- Forms one side of a delivery robot's driven rear axle, between gearbox and wheel bearings.
- Datum: outer face of the gearbox flange, which is 88 mm across and welded on.
- Wheel end: a round bearing housing, 58 mm across, begins at 178 mm; welded.
- Inside: a turning shaft 28 mm across, on the same axis.
- In front: the sawn end of a suspension arm, 20 mm wide and 40 mm high, at 92 mm; welded.
- On top: two damper lugs, 3 mm plate, around 134 mm; welded.
- Wheel load in a hard bump: 1.84 kN upward at 257 mm.
- Twist: estimated at up to 320 N m when one wheel rides high.
- Spray and stones; 200 a year.

Round tube would suit the shaft, but arm and lugs would then need curved cuts. Square tube takes them with straight ones, so I use 40 x 40 x 3 mm in S235. Its face is as high as the arm, and its 34 mm inside leaves 3 mm around the 28 mm shaft.

Bending peaks at the damper: 1,840 N x 123 mm = 226 N m. With a modulus near 4.7 cm³ that is about 48 MPa. The twist adds 320 N m / (2 x 37² x 3 mm³) = 39 MPa of shear. Both leave a good margin for welds that see every bump.

Over its rounded corners the section measures about 52 mm, so it lands fully on the 58 mm bearing housing and can be welded all round.

The tube is sawn square to 178 mm and has no holes, which keeps the section whole where it is loaded most. It is powder coated after welding.

The model, in FreeCAD:

```python
"""Axle tube."""

import FreeCAD as App
import Part
from FreeCAD import Vector

TUBE_WALL = 2
TUBE_R = 3
BEAM = 40
BEAM_WALL = 3
BEAM_R = 5
REAR_BEARINGS = (244, 286)
CASE_X = 50
FLANGE_T = 8


def rounded_bar(w, h, length, radius):
    """A rectangular bar from z = 0 with rounded long edges."""
    bar = Part.makeBox(w, h, length, Vector(-w / 2, -h / 2, 0))
    corners = [
        e for e in bar.Edges
        if e.BoundBox.ZLength > length / 2
    ]
    return bar.makeFillet(radius, corners)


def tube(w, h, length, wall=TUBE_WALL, radius=TUBE_R):
    """A rectangular tube from z = 0."""
    outer = rounded_bar(w, h, length, radius)
    inner = rounded_bar(w - 2 * wall, h - 2 * wall, length, radius - wall)
    return outer.cut(inner)


CUP_X = REAR_BEARINGS[0] - 8

axle = tube(BEAM, BEAM, CUP_X - CASE_X - FLANGE_T, BEAM_WALL, BEAM_R)

result = axle
Part.show(result)
```
